The part links a gripper's piston to its two jaws and slides 7 mm upwards from closed, or 0.3 mm below closed. Datum, with the jaws closed: floor of the guide recess, on the rod's axis, Z up.

- Recess: 8.5 mm in X, 9.2 mm in Y, corner radius 2.1 mm; hard anodising then takes 0.025 mm off each width. Its X faces must keep the linkage centred.
- Two 2 x 8 dowels, along Y, at X ±2.5, Z 8.3. Each drives a slot in a jaw hub.
- Hubs: 2.92 mm thick, 5.8 mm radius, centres X ±6, Z 11.8, fixed in height. Allow 0.3 mm of extra rise on a hard stop.
- Below the floor: a 3.7 x 1 O-ring in a 5.6 mm gland, then a 4.07 mm bush.
- Piston: shoulder seat at Z −11.7; below it a 2.8 mm entry, 1.05 mm deep, then M2.5 thread down to 5.5 mm from the seat. Tightened to 0.25 N m, with high-strength thread locker.
- Fixed roof above: Z 17.35.

Loads: 162 N on one dowel; an estimated 200 N pull from the piston at the opening stop. 8,000 a year.

The rod and fork are one piece, so there is no joint to work loose under the jaws. Two plates on a round rod suit metal injection moulding in 420 stainless. The stud and pin holes are cut soft; the part is hardened, and the rod and guide faces are ground true to each other.

The plates stand 3.15 mm apart, astride the hubs. The raised fork comes up around both hubs, so only a wedge-shaped bridge, 2.2 mm high, fits between the plates.

Plates with as much steel over the pin holes as beside them would reach Z 17.325 on a hard stop, only 0.025 mm under the moulded roof, and tolerances can use that up. So the tops are 0.2 mm lower: they reach Z 17.125, which leaves 0.225 mm under the roof, and 0.5 mm of steel over the pin holes.

The fork is 8.45 mm wide, which leaves 0.05 mm of play in the recess, or 0.025 mm once that is anodised, and bevelled where the recess's corners are round. The pin holes are 2.02 mm, for bonding, since the 1.6 mm plates are too thin for a press fit.

The 3.92 mm rod tapers to 3.4 mm at its end, so it enters the O-ring without cutting it. The M2.5 stud is 4.8 mm long; the estimated 200 N alone would stress it to about 200 / 3.4 = 59 MPa. Tightening to 0.25 N m already puts about 250 / (0.2 x 2.5) = 500 N on it, or 500 / 3.4 = 147 MPa, so the pull does not part the joint, and hardened 420 bears far more.

CAD program (build123d, mm):

```python
"""Drive fork. Two plates astride the hubs, in one piece with the piston rod; with stock on guide faces, rod and stud, the moulded blank, which has no pin holes.

Z = 0 is the fork's underside, 0.6 mm above the recess floor when the jaws are closed.
"""

from math import radians, tan
from build123d import *

WIDTH = 24
EDGE = 0.2  # edge break
LEAD = 0.3  # lead-in of bores, spigots and shaft ends
M2_5 = (2.5, 0.45)
PIVOT_X, PIVOT_Z = 6, 39.5
PIN_D = 2
PIN_HOLE_D = PIN_D + 0.02  # the dowels slide in and are bonded, since the plates are too thin for a press fit
LEVER = 3.5  # from a pivot to the path of its drive pin
SWING = 90
STROKE = round(2 * LEVER * tan(radians(SWING / 2)), 3)
OVERTRAVEL = 0.3  # past parallel: outlasts backlash and tolerances, so that parallel fingers still squeeze
DRIVE_X, DRIVE_Z = PIVOT_X - LEVER, PIVOT_Z - STROKE / 2
GUIDE_W = 3  # the housing's slot, which guides the hubs
RECESS_X, RECESS_Y, RECESS_R, RECESS_FLOOR = 8.5, 9.2, 2.1, 27.7  # guides the fork, and shuts its pins in over the whole stroke
RING_Z = 1.4
BUSH_Z = 23.6
HUB_R = 5.8
HUB_CLEAR = 0.15  # round the hub's rim
BUFFER_T = 1.6
BUFFER_HUB_H = 0.9
BUFFER_SET, BUFFER_GIVE = 0.1, 0.3  # the air alone squeezes it so far, and the blow of two 5 g fingers so much further
RING_T = 1
PLUG_Z = RING_Z + RING_T
PLUG_L = 3.4
PISTON_Z = PLUG_Z + PLUG_L + BUFFER_T + OVERTRAVEL
PISTON_L = BUSH_Z - STROKE + BUFFER_SET - BUFFER_T - PISTON_Z
STUD_L = 4.8
PISTON_TOP = PISTON_L + BUFFER_HUB_H
FORK_Z = RECESS_FLOOR + OVERTRAVEL + LEAD
FORK_PLAY = 0.05  # in the recess, and half of it after anodising: a gripped part stays centred within 0.04 at 20 mm
FORK_X, FORK_Y, FORK_GAP, FORK_BEVEL = RECESS_X - FORK_PLAY, 6.4, GUIDE_W + 0.15, 0.2
FORK_FLAT, FORK_EAR_R = RECESS_Y / 2 - RECESS_R, FORK_X / 2 - DRIVE_X
FORK_PIN_Z = DRIVE_Z - FORK_Z
FORK_TOP = FORK_PIN_Z + FORK_EAR_R - 0.2  # less steel over the pin holes than beside them, so that the raised fork clears the roof on a hard stop
BRIDGE_H = 2.2
ROD_D, ROD_L, ROD_ROOT_R = 3.92, FORK_Z - PISTON_Z - PISTON_TOP, 0.3
ROD_TAPER = (0.26, 1)  # across and along: begins inside the bore of the fitted rod seal


def fork_plan(stock):
    """The fork from above: two guide faces, bevelled where the recess is round."""
    x, flat = FORK_X / 2, FORK_FLAT - stock * (FORK_Y / 2 - FORK_FLAT) / FORK_BEVEL
    with BuildSketch(mode=Mode.PRIVATE) as plan:
        Polygon((0, -FORK_Y / 2), (x - FORK_BEVEL, -FORK_Y / 2), (x + stock, -flat), (x + stock, flat), (x - FORK_BEVEL, FORK_Y / 2), (0, FORK_Y / 2), align=None)
        mirror(about=Plane.YZ)
    return plan.sketch


stock = 0

r, stud, end = ROD_D / 2 + stock, M2_5[0] / 2 + stock, -ROD_L - STUD_L
with BuildPart() as fork:
    with BuildSketch(Plane.XZ) as plate:
        Rectangle(FORK_X + 2 * stock, FORK_TOP, align=(Align.CENTER, Align.MIN))
        fillet(plate.vertices().group_by(Axis.Y)[-1], FORK_EAR_R + stock)
    extrude(amount=FORK_Y / 2, both=True)
    extrude(fork_plan(stock), 2 * FORK_PIN_Z, dir=(0, 0, 1), mode=Mode.INTERSECT)
    with BuildSketch(Plane.XZ) as rod:
        Polygon((0, end), (M2_5[0] / 2 - LEAD, end), (stud, end + LEAD + stock), (stud, -ROD_L - stock), (r - ROD_TAPER[0], -ROD_L - stock),
                (r, ROD_TAPER[1] - ROD_L), (r, 0), (FORK_FLAT, 0), (FORK_FLAT, BRIDGE_H), (0, BRIDGE_H), align=None)
        fillet(rod.vertices().sort_by_distance((r, 0))[0], ROD_ROOT_R)
    revolve(axis=Axis.Z)
    # Between the plates only a bridge is left, which fits the wedge between the hubs
    with BuildSketch(Plane.XZ):
        with Locations((0, BRIDGE_H)):
            Rectangle(WIDTH, 2 * FORK_PIN_Z, align=(Align.CENTER, Align.MIN))
        with Locations((0, PIVOT_Z - STROKE - BUFFER_GIVE - FORK_Z)), GridLocations(2 * PIVOT_X, 0, 2, 1):
            Circle(HUB_R + HUB_CLEAR)
    extrude(amount=FORK_GAP / 2, both=True, mode=Mode.SUBTRACT)
    if not stock:
        with Locations(Plane.XZ.offset(FORK_Y / 2)), Locations((-DRIVE_X, FORK_PIN_Z), (DRIVE_X, FORK_PIN_Z)):
            CounterSinkHole(PIN_HOLE_D / 2, PIN_HOLE_D / 2 + EDGE, FORK_Y, 90)

result = fork.part
```
